Inside a micro servo, a slim shaft must tell the position sensor where the output gear stands, and also steady that gear's lower end. Counting up from the sensor's underside, it meets a floating sensor rotor (hub 0 to 2.6 mm, made for a 1.4 mm shaft flatted to 1.1 mm), a nylon bearing of 1.43 mm bore from 2.8 to 4.68 mm, a freely spinning gear of the same bore up to 7.78 mm, and the output gear's 1.386 mm press socket from 7.8 to 11.3 mm, keyed above 9.1 mm on the same side as the rotor. At stall the bearing pushes back with 15 N sideways; the shaft must not touch the socket's floor, and 200,000 are needed yearly.

Side load sizes this shaft, since the sensor itself needs hardly any torque. The 15 N acts about 3.9 mm below the output gear, so bending reaches 15 x 3.9 / 0.27 = 220 MPa. Hardened 420 stainless takes that easily and gives the two plastic bores a hard surface to run on.

At 11.0 mm long it ends 0.3 mm short of the socket's floor. Both flats leave 1.1 mm and face the same way, so sensor and gear stay in line. The lower one is 2.6 mm long and stops below the bearing, which therefore runs on a full round. The upper one is 2.2 mm long and starts 0.3 mm before the socket's key.

Heading from wire forms the points and flats quickly at this volume. Centreless grinding after hardening then sizes the diameter. The 0.4 mm points guide both presses.

The part in build123d (millimetres):

```python
"""Sensor shaft. Keys the output gear to the potentiometer by a flat at each end, and carries the centre gear"""

from build123d import *

SHAFT_D, SHAFT_L, SHAFT_FLAT, SHAFT_POINT = 1.4, 11.0, 1.1, 0.4
GEAR_FLAT_L = 2.2
POT_HUB_L = 2.6
UP = (Align.CENTER, Align.CENTER, Align.MIN)
BEHIND = (Align.MAX, Align.CENTER)

with BuildPart() as shaft:
    Cylinder(SHAFT_D / 2, SHAFT_L, align=UP)
    chamfer(shaft.edges().filter_by(GeomType.CIRCLE), SHAFT_POINT)
    for z, length in ((0, POT_HUB_L), (SHAFT_L - GEAR_FLAT_L, GEAR_FLAT_L)):
        with Locations((SHAFT_D / 2 - SHAFT_FLAT, 0, z)):
            Box(SHAFT_D, SHAFT_D, length, align=(*BEHIND, Align.MIN), mode=Mode.SUBTRACT)

result = shaft.part
```
